Rubber beads, 0.9 mm wide and 2.5 mm high, seal pilot air in a 2 mm recess under a valve's cover, and need a stiff piece bonded in at half height that keeps their shape and lets air flow over it. In x from the cover's end and y from its centreline, the outer beads' middle line follows a 12.4 mm circle at (22, 0.2), joined to (22, 1.3), (42.4, 1.3), (45.4, 4.3), (52.1, 4.3), (52.1, -0.3), (48.9, -0.3), (48.9, -1.5), (46.9, -3.5), (34.7, -3.5), (34.7, -1.1) and (22, -1.1). A 4 mm spool nose passes at (22, 0.2), a 3.1 mm spring at (49.8, 2), and air for a 0.7 mm nozzle at (36, -2.3), (47.5, -0.5) and (46, 2.4). Between two cross beads 2.5 mm apart, 8 bar acts from above only; 160,000 are needed a year.

Beads this tall and narrow would tip or fold when the cover is fitted, so a flat plate holds them. It is blanked from 304 stainless strip, whose cut edges need no plating.

At 0.4 mm thick it leaves (2 - 0.4) / 2 = 0.8 mm above it for the air. Between the cross beads, 8 bar bends it with at most 0.75 x 0.8 x (2.5 / 0.4)² = 23 MPa, far below the steel's yield.

Its edge follows the beads' middle line, so the rubber grips it by 0.45 mm all round. Corners are rounded at 0.8 mm.

The spool's nose has a 6 mm hole, with 1 mm to spare all round. The spring's hole is 3.6 mm. That leaves a web of 0.5 mm at the edge, still wider than the strip is thick, so it can be pierced. The three air holes are 1.2 mm, each with about three times the nozzle's area.

The part in build123d (millimetres):

```python
"""Gasket carrier."""

from build123d import *

LEAD_IN = 0.25
FEED = (36, -2.3)
SPOOL = (22, 0.2)
PISTON_BORE = 11
STEM = 4
COVER_BEAD = (0.9, 2.5)
CARRIER_T = 0.4
DUCT_Y, DUCT_R, OUTLET, AIR_HOLE = (-3.5, -1.1, 1.3), 0.8, (46, 2.4), 1.2
PARTITION = [(43.4, DUCT_Y[1]), (45.4, 0.9), (47.7, 0.9), (48.9, -0.3)]  # the beads' middle lines
FEED_DUCT = [(34.7, DUCT_Y[0]), (34.7, DUCT_Y[1]), *PARTITION, (48.9, -1.5), (46.9, DUCT_Y[0])]
PISTON_DUCT = [(SPOOL[0], DUCT_Y[1]), *PARTITION, (52.1, -0.3), (52.1, 4.3), (45.4, 4.3), (42.4, DUCT_Y[2]), (SPOOL[0], DUCT_Y[2])]
PIN = (49.8, 2)
PIN_BORE = 3.6
PILOT = (47.5, -0.5)


def circles(places, d):
    with BuildSketch() as sketch, Locations(*places):
        Circle(d / 2)
    return sketch.sketch


def polygon(corners):
    with BuildSketch() as sketch:
        Polygon(*corners, align=None)
    return sketch.sketch


def rounded(cells, radius, grow=0):
    """The outline of cells that adjoin."""
    with BuildSketch() as outline:
        add(cells)
        fillet(outline.vertices(), radius)
        if grow:
            offset(amount=grow)
    return outline.sketch


def ducts():
    """From the feed to the pilot's nozzle, and from the pilot's chamber to the piston."""
    return [polygon(FEED_DUCT), polygon(PISTON_DUCT) + circles([SPOOL], PISTON_BORE + 2 * LEAD_IN + COVER_BEAD[0])]


with BuildPart() as carrier:
    with BuildSketch():
        add(rounded(ducts(), DUCT_R))
        add([circles([SPOOL], STEM + 2), circles([PIN], PIN_BORE), circles([FEED, PILOT, OUTLET], AIR_HOLE)], mode=Mode.SUBTRACT)
    extrude(amount=CARRIER_T / 2, both=True)

result = carrier.part
```
